A cleanroom machine has a band of panels round its top, and this panel closes one end of it. Datum: lower left corner of the visible face; x right, y inward, z up, in mm.

- Fill 738 in x between two corner covers, and 242 in z between ceiling plate and roof.
- Foot: M5 screws go down into a welded frame at x 119 and 619, y 50. Allow 0.8 of error in their places.
- Roof: M5 screws come from above at the same x, y 25, and need threads here.
- Corner covers: M5 screws come from outside each end at y 50, z 50 and 192, and need threads here.
- No fastener may show on the face, which is in plain view and wiped with isopropanol.
- It carries only itself and the roof's edge.
- 20 a year.

Every screw enters from an edge, so the panel becomes a shallow tray: one clean face with four flanges. I use 1.5 stainless 304, which stands the wiping and takes a mirror polish. Twenty a year suit laser cutting and folding, with no tool to pay for.

The flanges are 70 deep. That puts metal 20 beyond the screws at y 50, enough for an M5 head. The inside bend radius is 4. At the corners the flanges stop 0.2 short of each other, so the tray folds up without welding, and no weld has to be polished out beside the face.

The foot has 6.6 holes, which give an M5 screw 0.8 of play all round. The sheet is too thin for an M5 thread, with less than two turns in 1.5. So the top and end flanges have 6.4 holes for clinch nuts, two on top and two at each end.

The model, in OpenSCAD:

```openscad
// Crown end panel.

$fn = 96;

WIDTH = 1090;
HEIGHT = 2332;
CROWN_FOOT = 2090;
CROWN_H = HEIGHT - CROWN_FOOT;
CORNER = 176;
SKIN = 1.5;
BEND = 4;                               // inside radius of the folds on the long brake
STAND_OFF = 25;                         // from the skin's face to the frame
CROWN_FLANGE = 70;
END_HALF = WIDTH / 2 - CORNER;
CROWN_END_SCREWS = [END_HALF - 250, END_HALF + 250];
CROWN_JOINT_Z = [50, CROWN_H - 50];
ROOF_SCREW_IN = 25;
TUBE = 50;
FRAME_IN = STAND_OFF + TUBE / 2;        // from the skin's face to the middle of a tube
CLINCH_HOLE = 6.4;
FRAME_HOLE = 6.6;                       // for an M5 into the welded frame
eps = 0.01;

// A rectangle from the origin with its two lower corners rounded.
module round_bottom(w, depth, r) {
    hull() {
        for (x = [r, w - r])
            translate([x, r]) circle(r);
        translate([0, r]) square([w, depth - r]);
    }
}

// Bent sheet: a web along x with a flange toward +y at each end.
module folded(w, depth) {
    difference() {
        round_bottom(w, depth, BEND + SKIN);
        translate([SKIN, SKIN])
            round_bottom(w - 2 * SKIN, depth - SKIN + eps, BEND);
    }
}

// A panel with four flanges toward +y, from its lower left corner.
module tray(w, h, depth) {
    bend = BEND + SKIN;
    gap = SKIN + 0.2;

    translate([0, 0, bend])
        linear_extrude(h - 2 * bend) folded(w, depth);
    translate([w - bend, 0, 0])
        rotate([0, -90, 0])
            linear_extrude(w - 2 * bend) folded(h, depth);

    for (z = [0, h - SKIN])
        translate([gap, bend, z])
            cube([w - 2 * gap, depth - bend, SKIN]);
    for (x = [0, w - SKIN])
        translate([x, bend, gap])
            cube([SKIN, depth - bend, h - 2 * gap]);
}

module crown_panel(w, screws) {
    difference() {
        tray(w, CROWN_H, CROWN_FLANGE);
        for (u = screws) {
            translate([u, FRAME_IN, -eps])
                cylinder(d = FRAME_HOLE, h = SKIN + 2 * eps);
            translate([u, ROOF_SCREW_IN, CROWN_H - SKIN - eps])
                cylinder(d = CLINCH_HOLE, h = SKIN + 2 * eps);
        }
        for (z = CROWN_JOINT_Z)
            translate([-eps, FRAME_IN, z])
                rotate([0, 90, 0])
                    cylinder(d = CLINCH_HOLE, h = w + 2 * eps);
    }
}

crown_panel(2 * END_HALF, CROWN_END_SCREWS);
```
